The arm's electronics ride on its turning base in a closed box. This is the lower half, which holds the board and takes the cover.

Datum: the middle of the floor's underside; x across, y rearward, z up.

- Board: four M3 standoffs, screwed through into the base, at x = -54 and 34, y = ±27.
- Cover: it closes front, back and top. Its side lips lie 125 mm apart outside, and its front and back walls 71 mm apart inside. On each side it has M3 threads at y = 0, z = 44.5 and at y = ±28.5, z = 9.
- Top of the cover: z = 53.
- Cable: a grommet for a 22 mm hole at (47.5, -7), and a clip with an M3 screw on the +x side at y = 1, z = 24.
- A driver must reach bolts below at (±50, 14).
- 200 a year.

The cover closes front, back and top, so what remains is a floor with two sides: a channel, bent up from one laser-cut blank. Two bends in 1.5 mm 5052 suffice, and this alloy bends well with an inside radius equal to its thickness.

The sides stand outside the cover's lips, which makes the channel 128 mm wide. It is 70.6 mm deep, leaving 0.2 mm to the cover's wall at front and back. The sides rise to 53 mm, level with the cover.

Since the cover has the threads, the tray needs only plain 3.4 mm holes, three on each side. The board's standoffs pass through the floor into the base, so they hold the tray down too, with no further screws.

Two 8.5 mm holes let a driver down to the bolts. The board lies over the one at x = -50, so that one serves only while the board is out: its bolt is tightened before the board goes in. Every hole is cut in the flat, including the grommet's and the clip's.

CAD program (CadQuery, mm):

```python
"""Box tray."""

import cadquery as cq


def grid(xs, ys):
    return [(x, y) for x in xs for y in ys]


def both(value):
    return (-value, value)


T15 = 1.52
CLEAR = {2.5: 2.9, 3: 3.4, 4: 4.5, 5: 5.5, 6: 6.6}
ARM_BOARD, ARM_BOARD_X = (96, 62), -10
BOARD_INSET = 4


def board_holes(size, at=(0, 0)):
    return [(at[0] + x, at[1] + y) for x, y in grid(both(size[0] / 2 - BOARD_INSET), both(size[1] / 2 - BOARD_INSET))]


BASE_BOLT = (50, 77)
BASE_BOLTS = grid(both(BASE_BOLT[0]), both(BASE_BOLT[1]))
BOX_HALF = 64
BOX_Y = (26, 100)
BOX_HEIGHT = 53
BOX_MIDDLE, BOX_DEPTH = sum(BOX_Y) / 2, BOX_Y[1] - BOX_Y[0]
TRAY_HALF = BOX_DEPTH / 2 - T15 - 0.2
BOX_LOW_SCREW, BOX_TOP_SCREW = (BOX_DEPTH / 2 - 8.5, 9), BOX_HEIGHT - 8.5
HARNESS_AT = (47.5, 56)
HARNESS_HOLE = 22
CLIP_REACH = 9
BOX_CLIP = (55, 24)
KEY_WAYS = [(x, y) for x, y in BASE_BOLTS if y > 0]  # for the driver

ARM_BOARD_POSTS = board_holes(ARM_BOARD, (ARM_BOARD_X, BOX_MIDDLE))


def trough(half, height, radius):
    """A block as deep as the tray, with its two lower long edges rounded."""
    return (
        cq.Workplane("XY")
        .box(2 * half, 2 * TRAY_HALF, height, centered=(True, True, False))
        .edges("<Z and |Y")
        .fillet(radius)
    )


# floor and two sides, bent up with an inside radius of T15
tray = (
    trough(BOX_HALF, BOX_HEIGHT, 2 * T15)
    .cut(trough(BOX_HALF - T15, BOX_HEIGHT, T15).translate((0, 0, T15)))
    .edges("|X and >Z")
    .fillet(1)
)

# holes in the floor
floor = cq.Workplane("XY", origin=(0, -BOX_MIDDLE, 0))
tray = (
    tray.cut(floor.pushPoints(ARM_BOARD_POSTS).circle(CLEAR[3] / 2).extrude(T15))
    .cut(floor.pushPoints(KEY_WAYS).circle(8.5 / 2).extrude(T15))
    .cut(floor.pushPoints([HARNESS_AT]).circle(HARNESS_HOLE / 2).extrude(T15))
)

# screw holes in both sides, and the clip's hole in the +x side
screws = [(0, BOX_TOP_SCREW)] + [(y, BOX_LOW_SCREW[1]) for y in both(BOX_LOW_SCREW[0])]
clip = (BOX_CLIP[0] + CLIP_REACH - BOX_MIDDLE, BOX_CLIP[1])
tray = (
    tray.cut(cq.Workplane("YZ").pushPoints(screws).circle(CLEAR[3] / 2).extrude(BOX_HALF + 1, both=True))
    .cut(cq.Workplane("YZ").pushPoints([clip]).circle(CLEAR[3] / 2).extrude(BOX_HALF + 1))
)

result = tray
```
